Main upright of an engine hoist. Datum: the centre of its foot, on a level foot plate.

At the top, a U-shaped hinge head sits on a level seat 1,073 mm above the datum and 328 mm behind it. Two jack brackets are welded to the front face, from 181 to 281 mm up the post. A 50.8 mm square strut stands behind and is welded to the rear face between 432 and 593 mm above the foot plate. A push bar is held on the rear face by two M8 screws, 66 mm apart along the post and centred 972 mm up it. They go into a tapped plate inside, which needs one plug weld midway. Bolt heads on the foot plate leave 83 mm of width.

The full tonne hangs up to 623 mm ahead of the post at the brackets' lower edge. Test load is 1.5 times. 3,000 a year, for damp workshops.

From foot to seat is 1,122 mm at a lean of 17°, so I saw the tube at 17° at both ends. The cuts are parallel, and foot and head both sit level.

The moment at the brackets' lower edge is 9,810 N x 623 mm = 6.11 kNm. A 69.85 mm square tube with a 5 mm wall has a modulus of 25.2 cm³, which gives 242 MPa. At 1.5 times the load it would be 364 MPa, just over the yield of S355, if the post stood alone. The strut behind it takes a share, so I keep this section and don't add weight over the whole length.

The only holes are three of 9 mm in the rear wall: two for the push bar's screws and the middle one for the plug weld. The inner plate can be slid in from the open top before the head is welded on. The post is drilled in a jig and coated after welding.

The part in FreeCAD (millimetres):

```python
"""Post, drawn lying along x from the centre of its foot, with its rear face up (+z)."""

from math import radians, tan

import FreeCAD as App
import Part
from FreeCAD import Vector

INCH = 25.4
M8_HOLE = 9
TUBE_R = 6
POST = 2.75 * INCH
POST_WALL = 5
POST_L = 1122
LEAN = 17
BAR_AT = 972
BAR_SCREWS = (-33, 33)


def rounded_bar(size, radius, x0, length):
    """Square bar along x, centred on the axis, its long edges rounded."""
    bar = Part.makeBox(length, size, size, Vector(x0, -size / 2, -size / 2))
    long_edges = [e for e in bar.Edges if abs(e.tangentAt(e.FirstParameter).x) > 0.9]
    return bar.makeFillet(radius, long_edges)


def square_tube(size, wall, x0, x1, start=0, end=0):
    """Along x, its ends slanted about y."""
    length = x1 - x0 + 4 * size
    bore = size - 2 * wall
    outer = rounded_bar(size, TUBE_R, x0 - 2 * size, length)
    inner = rounded_bar(bore, TUBE_R - wall, x0 - 2 * size, length)

    a, b = size * tan(radians(start)), size * tan(radians(end))
    outline = Part.makePolygon([
        Vector(x0 - a, -size, -size),
        Vector(x1 - b, -size, -size),
        Vector(x1 + b, -size, size),
        Vector(x0 + a, -size, size),
        Vector(x0 - a, -size, -size),
    ])
    side = Part.Face(outline).extrude(Vector(0, 2 * size, 0))
    return outer.cut(inner).common(side)


holes = [
    Part.makeCylinder(
        M8_HOLE / 2, 2 * POST_WALL, Vector(BAR_AT + x, 0, POST / 2), Vector(0, 0, -1)
    )
    for x in (0, *BAR_SCREWS)  # the middle one takes the nut plate's plug weld
]
post = square_tube(POST, POST_WALL, 0, POST_L, LEAN, LEAN).cut(holes)

result = post
Part.show(result)
```
